A carbon tube, 10 mm outside and 8 inside, ends inside a drone's wing tip. We need an end fitting for it that takes an M4 × 16 cap screw.

Take the tube's cut end as zero, outwards positive. An aluminium plate lies from 2 to 10, and the screw passes through it in a 4.5 hole with its head on the outer face. The wing tip slides over the tube with a bore of 10.3, so nothing may stand out beyond the tube.

The plate tries to shift sideways on the joint with up to 78 N when the rotor pod is tilted. Friction should hold that. Each aircraft has four, so 240 a year. The joint is never wet, but carbon and bare metal shouldn't touch.

To hold 78 N by friction at a coefficient of 0.2, the screw must clamp with about 400 N. That calls for a metal thread in a thin carbon tube: a small plug turned from 6061 bar, tapped M4 right through and parted off. The glue alone won't surely keep it from the carbon: the head sits on the tube's cut end with no gap, and the spigot has only 0.05 mm a side. So the plugs are anodised all over, about 10 µm thick, after tapping and before they are glued in. The layer is left unsealed, for the glue to grip. It adds only about 5 µm to each face, so the spigot still enters the tube and the thread still takes its screw. The jig holds the plugs by the thread, where the bare spot it leaves can't meet carbon.

The spigot is 7.9 mm in diameter and 12 mm long, with a 0.4 mm lead-in. It offers π × 7.9 × 12 = 298 mm² of glue.

A head 2 mm thick fills the gap to the plate, so the screw clamps metal on metal and doesn't pull on the bond. At 9.8 mm the head stays inside the tube's outline, and the wing tip slides over it. The screw reaches 8 mm into the thread, twice its diameter.

The model, in build123d:

```python
"""Spar plug. Bonded in the front spar's end, on z = 0; the screw that holds the wing tip goes into it."""

from build123d import *

BOND = 0.1  # the spigot's play in the tube, on the diameter; the head's edge also lies this far inside the tube's
FRONT_SPAR_D = 10
SPAR_PLUG_HEAD, SPAR_PLUG_L, TIE_D = 2, 12, 4


def turned(profile):
    """A solid of revolution about z from its (radius, z) outline."""
    with BuildPart() as body:
        with BuildSketch(Plane.XZ):
            Polygon(*profile, align=None)
        revolve(axis=Axis.Z)
    return body.part


spigot, head = FRONT_SPAR_D / 2 - 1 - BOND / 2, FRONT_SPAR_D / 2 - BOND

# Sizes before anodising: 0.01 mm thick all over, unsealed, it keeps the metal off the carbon

result = turned([(TIE_D / 2, -SPAR_PLUG_L), (spigot - 0.4, -SPAR_PLUG_L), (spigot, 0.4 - SPAR_PLUG_L), (spigot, 0), (head, 0), (head, SPAR_PLUG_HEAD), (TIE_D / 2, SPAR_PLUG_HEAD)])
```
